In each drive of a small indoor robot, a motor lies parallel above a gear unit, and a toothed belt joins their shafts. This piece ties both to the floor plate. Heights are from the floor plate's top, on the drive's centre plane. The gear unit's axis is at 44 mm; its input face has a 22 mm spigot, 2 mm long, and four M3 threads on a 34 mm circle, at 45 degrees to the upright. Its other end is screwed to a flange that stands on the floor plate. The motor's axis is nominally at 126 mm and needs 1.5 mm of travel each way to tension the belt. Its face lies in the same plane, with an equal spigot and two M3 threads 32 mm apart, level. The motor weighs 0.52 kg, its centre of mass about 50 mm behind that face; expect knocks of 5 g. Two M4 screws come up through the floor 14 mm to each side, 13 mm behind the face plane. Leads run along the floor from 24 mm aside. The belt runs in front. 900 a year.

Both mounting faces share one plane, so one flat upright can carry them, and a single bend makes the foot. I use 2.66 mm stainless sheet, laser-cut: it is thicker than the 2 mm spigots, which therefore do not stand out toward the belt.

The upright is 46 mm wide, which stays inside the leads, and 147 mm high, level with the motor's top. The gear unit's seat is reamed to 22 mm because it locates the whole bracket. The motor's opening is a slot 22.3 mm wide with 3 mm of travel, and its two screw holes are slotted alike, so the motor slides straight up to tighten the belt.

A 5 g knock on the motor makes 0.52 × 49 × 0.05 = 1.3 Nm. The weakest section lies across the motor's opening and its screw slots, where 46 − 22.3 − 2 × 3.4 = 16.9 mm of width are left. The section modulus there is 20 mm³, so the stress is about 65 MPa. A knock along the shaft has a lever of 70 mm down to the gear unit's upper screws: 1.8 Nm on 46 mm³, or 39 MPa. The sheet yields at about 200 MPa, so it holds.

The foot turns back under the gear unit, where there is room, and takes two M4 clinch nuts. The drive can then be bolted from below the floor.

CAD program (build123d, mm):

```python
"""Motor bracket. Sits on the gear unit's input spigot. The motor slides in the slots to tension the belt.

z is up, and the floor plate's top lies at z = 16. The faces of motor and gear unit lie at y = -46, and their bodies behind, toward -y.
"""

from itertools import cycle
from build123d import *

PLATE = 2.66
CLEAR = {3: 3.4, 4: 4.5, 5: 5.5, 6: 6.6}
NUT_HOLE = {3: 4.2, 4: 5.4, 5: 6.4}
FLOOR_TOP = 16
WHEEL_R = 60
GEAR_U = 94
GEAR_L = 48
INPUT_SPIGOT = 22
INPUT_PCD = 34
MOTOR_D = 42
MOTOR_PCD = 32
MOTOR_U = GEAR_U - GEAR_L
BELT_CENTRES = 82
TENSION = 3
MOTOR_Z = WHEEL_R + BELT_CENTRES
BRACKET_HALF, BRACKET_TOE_U, BRACKET_BOLT_U, BRACKET_BOLT_T = 23, 66, 59, 14
BRACKET_TOP = MOTOR_Z + MOTOR_D / 2
LOW = (Align.CENTER, Align.CENTER, Align.MIN)


def corner_at(sketch, point):
    return sketch.vertices().sort_by_distance((*point, 0))[0]


def folded(points, thickness, *radii):
    """The section of a bent sheet: points follow one face, and the metal lies to their left. radii: inside each bend."""
    near = [Vector(p) for p in points]
    ways = [(b - a).normalized() for a, b in zip(near, near[1:])]
    lefts = [Vector(-w.Y, w.X) for w in ways]
    far = [p + (a + b) * (thickness / (1 + a.dot(b))) for p, a, b in zip(near, [lefts[0], *lefts], [*lefts, lefts[-1]])]
    with BuildSketch() as section:
        Polygon(*[(p.X, p.Y) for p in near + far[::-1]], align=None)
        for p, q, a, b, radius in zip(near[1:], far[1:], ways, ways[1:], cycle(radii or [thickness])):
            inner, outer = (q, p) if a.cross(b).Z > 0 else (p, q)
            fillet(corner_at(section, (outer.X, outer.Y)), radius + thickness)
            fillet(corner_at(section, (inner.X, inner.Y)), radius)
    return section.sketch


back = MOTOR_U - PLATE
with BuildPart() as bracket:
    extrude(Plane.YZ * folded([(-BRACKET_TOE_U, FLOOR_TOP), (-back, FLOOR_TOP), (-back, BRACKET_TOP)], PLATE), BRACKET_HALF, both=True)
    fillet(bracket.edges().filter_by(Axis.Y).group_by(Axis.Z)[-1], 10)
    with BuildSketch(Plane.XZ.offset(back)):
        with Locations((0, WHEEL_R)):
            Circle(INPUT_SPIGOT / 2)
            with PolarLocations(INPUT_PCD / 2, 4, 45):
                Circle(CLEAR[3] / 2)
        with Locations((0, MOTOR_Z)):
            SlotCenterToCenter(TENSION, INPUT_SPIGOT + 0.3, 90)
            with GridLocations(MOTOR_PCD, 1, 2, 1):
                SlotCenterToCenter(TENSION, CLEAR[3], 90)
    extrude(amount=PLATE, mode=Mode.SUBTRACT)
    with Locations((0, -BRACKET_BOLT_U, FLOOR_TOP)), GridLocations(2 * BRACKET_BOLT_T, 1, 2, 1):
        Cylinder(NUT_HOLE[4] / 2, PLATE, align=LOW, mode=Mode.SUBTRACT)

result = bracket.part
```
